A bought drive axle runs through two welded frame rails, and the gap between each rail's outer face and the axle's flange varies from 0 to 4 mm, with 1.9 mm nominal. Design the nominal packing piece for that gap. From the axle's centre, the flange is 144 mm long and 116 mm high, with four M12 screws at 55 mm fore and aft and 42 mm up and down; a 70 mm axle tube passes through the middle. The packing has to go in from below with the axle already in place. Each side passes up to 12 kN from its wheel, in wet and road dirt, and 300 pieces are needed a year.

The piece only has to be flat, of known thickness and able to pass the tube. Laser-cut DC01 sheet of 1.9 mm does that, and zinc plating protects it from the wet. Its outline is the flange's, 144 × 116 mm, so each screw clamps on metal all round and the flange isn't bent.

A closed ring couldn't be fitted with the axle in place. The middle is therefore a slot 74 mm wide, open at the top edge, and the shim slides up round the 70 mm tube with 2 mm to spare each side. Below the tube 21 mm of sheet remains, which keeps the two legs together in handling.

The screw holes are 13.5 mm, so the shim never locates the axle. About 11 mm of metal is left between the upper holes and the slot.

The part in CadQuery (millimetres):

```python
"""Axle shim. Slides up round the axle's tube"""

import cadquery as cq

SKIN = 1.9
CLEAR = {3: 3.4, 4: 4.5, 5: 5.5, 6: 6.6, 8: 9, 10: 11, 12: 13.5, 16: 17.5, 20: 22}
AXLE_SHIM, AXLE_FLANGE = SKIN, (144, 116)  # the shims are picked to fill the gap between rail and flange, 0 to 4
AXLE_D = 70
AXLE_BOLTS = [(x, z) for x in (-55, 55) for z in (-42, 42)]


shim = (
    cq.Workplane("XY")
    .box(*AXLE_FLANGE, AXLE_SHIM, centered=(True, True, False))
    .edges("|Z")
    .fillet(4)
    .faces(">Z")
    .workplane(origin=(0, 0, 0))
    .pushPoints([(0, AXLE_D / 2)])
    .slot2D(AXLE_D + AXLE_D + 4, AXLE_D + 4, 90)
    .cutThruAll()
    .pushPoints(AXLE_BOLTS)
    .hole(CLEAR[12])
)

result = shim
```
